Limit and home switches on a lifting axis have to be set to the millimetre and then stay there. This part holds one switch on the outside of a steel wall.
- Switch: M12 x 1 thread, 60 mm long, 30 g, with a lock nut 18 mm across flats. Its face must be adjustable to a 2 mm gap from the target.
- Wall: an upright slot, 16 mm wide and 26 mm long, lets the switch through. An M4 thread lies 19 mm either side of the slot's centre.
- Height setting: 5 mm up and down from the middle.
- The next switch sits 40 mm higher and may be set 5 mm toward this one.
- Dry hall, unpainted neighbours may be touched by hand.
- 600 a year, three for each axis.

Two adjustments are needed, and a flat plate gives both. The switch screws through an M12 x 1 thread in the plate, which sets the gap, and its nut locks it. Two upright slots for M4 screws set the height: 4.5 mm wide, with 10 mm between end centres, they give the 5 mm each way.

The plate is 56 x 28 mm. Two neighbours set toward each other still need 28 + 10 = 38 mm of their 40 mm spacing, so they don't touch. The width leaves steel outside the slots, which lie 38 mm apart, and room for washers beside the 18 mm nut.

It is laser-cut from 3 mm S235 sheet. That gives three turns of the fine thread, enough for a 30 g switch with a lock nut. Corners are rounded to 3 mm, edges are tumbled, and zinc plating protects the bare steel.

The model, in CadQuery:

```python
"""Switch bracket."""

import cadquery as cq

CLEAR = {4: 4.5, 5: 5.5, 6: 6.6, 8: 9, 10: 11}
SHEET = 3
SWITCH_D = 12
SWITCH_SHIFT = 5
HOLDER_W, HOLDER_H, HOLDER_SCREWS, HOLDER_R = 56, 28, 38, 3

bracket = (
    cq.Workplane("XY")
    .box(HOLDER_W, HOLDER_H, SHEET, centered=(True, True, False))
    .edges("|Z")
    .fillet(HOLDER_R)
    .faces(">Z")
    .workplane(origin=(0, 0, SHEET))
    .hole(SWITCH_D)
    .rarray(HOLDER_SCREWS, 1, 2, 1)
    .slot2D(2 * SWITCH_SHIFT + CLEAR[4], CLEAR[4], 90)
    .cutThruAll()
)

result = bracket
```
